A reception robot's right forearm is a fixed, level cover that carries only its own hand. This part is the outward-facing side of the forearm, from elbow to wrist; 150 are needed a year. Take the elbow's axis as zero, with the forearm pointing forward. A vertical plane through that axis, 188 mm from the robot's centre, parts it from the inner side. The upper arm, 54 mm in diameter, comes down into the top at zero. A level stiffening web, 3 mm thick, lies at mid-height from 40 mm behind to 50 mm ahead. The hand's hollow root fills the last 14 mm before the wrist at 200 mm; it is 35.4 mm in half height and 31.4 mm deep outward. The arm must stay inside the base's half width of 277 mm.

With only a hand to hold, the forearm can be a thin hollow shell. I vacuum form this side in ABS with a 2.5 mm wall. Every section is widest at the parting plane, so the piece lifts straight off a one-sided tool.

It runs from a rounded end 60 mm behind the elbow to a square cut at 200 mm. At its fullest it is 82 mm high and 37 mm deep, which puts its outer face 225 mm from the robot's centre, well inside the base. Towards the wrist it slims to 76 by 34 mm, and the hand's root fits inside with a glue gap of 0.1 mm at the top, bottom and outer side, which widens to 0.25 mm at the rounded corners.

The upper arm's opening is routed at 54.2 mm diameter. The parting plane halves it, so the two sides close round the arm from left and right. The parting edge stands back 0.08 mm to leave room for cement.

The model, in CadQuery:

```python
"""Right forearm outer. The origin is on the elbow's axis at mid-height; z runs forward, -x is up, and -y is outward from the parting plane."""

import math
import cadquery as cq

THIN_WALL = 2.5
GLUE_GAP = 0.1
CEMENT_GAP = 0.16
PAST, FAR = 6, 1000
ELBOW_R = 27
WRIST = 200
FOREARM_ROWS = [(-60, 5, 4, 4, 2), (-57, 14, 12, 12, 2), (-49, 24, 20, 20, 2.2), (-33, 33, 29, 28, 2.4), (-8, 38, 34, 33, 2.4), (40, 41, 37, 32, 2.4),
                (110, 41, 37, 28, 2.4), (180, 38, 34, 22, 2.4), (215, 38, 34, 22, 2.4)]


def sin(angle):
    return math.sin(math.radians(angle))


def cos(angle):
    return math.cos(math.radians(angle))


def tan(angle):
    return math.tan(math.radians(angle))


def bisect(values, level):
    """The place in the rising values just after the last one that is not above the level."""
    low, high = 0, len(values)
    while low < high:
        middle = (low + high) // 2
        if level < values[middle]:
            high = middle
        else:
            low = middle + 1
    return low


def smoothed(rows, step):
    """Rows at even steps, on curves that pass through the given ones and never overshoot them."""
    spans = [math.hypot(b[0] - a[0], max(abs(v - u) for u, v in zip(a[1:4], b[1:4]))) for a, b in zip(rows, rows[1:])]
    rates = [[(v - u) / h for u, v in zip(a, b)] for a, b, h in zip(rows, rows[1:], spans)]
    slopes = [rates[0], *([2 * p * q / (p + q) if p * q > 0 else 0 for p, q in zip(a, b)] for a, b in zip(rates, rates[1:])), rates[-1]]
    out, count = [], round(sum(spans) / step)
    for i in range(count + 1):
        s, k = i * sum(spans) / count, 0
        while k < len(spans) - 1 and s > spans[k]:
            s, k = s - spans[k], k + 1
        t, h = s / spans[k], spans[k]
        out.append([(1 + 2 * t) * (1 - t) ** 2 * a + t * (1 - t) ** 2 * h * p + t * t * (3 - 2 * t) * b + t * t * (t - 1) * h * q
                    for a, b, p, q in zip(rows[k], rows[k + 1], slopes[k], slopes[k + 1])])
    return out


def spot(row, turn):
    """The point of a section at that turn: 0 is +x, -90 the outward side (front), 90 the inward side (back)."""
    z, half, front, back, n = row
    r = (abs(cos(turn)) ** n + abs(sin(turn)) ** n) ** (-1 / n)
    return cq.Vector(half * r * cos(turn), (back if sin(turn) > 0 else front) * r * sin(turn), z)


def outward(rows, k, turn):
    rise = spot(rows[min(k + 1, len(rows) - 1)], turn) - spot(rows[max(k - 1, 0)], turn)
    return (spot(rows[k], turn + 0.1) - spot(rows[k], turn - 0.1)).cross(rise).normalized()


def arch(points, side):
    pace = [(points[1] - points[0]).Length, -(points[-2] - points[-1]).Length]
    return cq.Edge.makeSpline(points, tangents=[cq.Vector(0, side * p, 0) for p in pace], parameters=list(range(len(points))), scale=False)


def half_section(points, side, past):
    """An arch through the points, from +x to -x, with drafted feet that reach past the parting."""
    a, b = points[0], points[-1]
    feet = [b, b + cq.Vector(-past * tan(3), -side * past, 0), a + cq.Vector(past * tan(3), -side * past, 0), a]
    return cq.Wire.assembleEdges([arch(points, side), *(cq.Edge.makeLine(p, q) for p, q in zip(feet, feet[1:]))])


def half_body(rows, side, wall, step):
    """One side of a smooth body along z; with a wall, the room inside it."""
    fine = smoothed(rows, step / 4)
    turns = [side * 180 * j / 16 for j in range(17)]
    ribs = [[spot(r, turn) - outward(fine, k, turn) * wall if wall else spot(r, turn) for k, r in enumerate(fine)] for turn in turns]
    heights, sections, count = [[p.z for p in rib] for rib in ribs], [], len(fine) // 4
    for i in range(count + 1):
        k = i * (len(fine) - 1) / count
        level, points = heights[4][int(k)] + (k % 1) * (heights[4][math.ceil(k)] - heights[4][int(k)]), []
        for rib, zs in zip(ribs, heights):
            m = min(max(bisect(zs, level), 1), len(zs) - 1)
            points.append(rib[m - 1] + (rib[m] - rib[m - 1]) * ((level - zs[m - 1]) / (zs[m] - zs[m - 1])))
        sections.append(half_section(points, side, PAST if wall else PAST / 2))
    return cq.Solid.makeLoft(sections)


def forearm_body(side, wall=0):
    return half_body(FOREARM_ROWS, side, wall, 8)


side = -1
hand = -1

# The room kept: outward of the parting plane and behind the wrist
keep = cq.Workplane("XY", origin=(0, side * (CEMENT_GAP + FAR) / 2, WRIST - FAR / 2)).box(FAR, FAR, FAR)

# The top of the forearm, where the upper arm enters
elbow_hole = (
    cq.Workplane("YZ", origin=(hand * (FOREARM_ROWS[4][1] - 3), 0, 0))
    .circle(ELBOW_R + GLUE_GAP)
    .extrude(30, both=True)
)

result = (
    cq.Workplane(obj=forearm_body(side))
    .cut(cq.Workplane(obj=forearm_body(side, THIN_WALL)))
    .intersect(keep)
    .cut(elbow_hole)
)
```
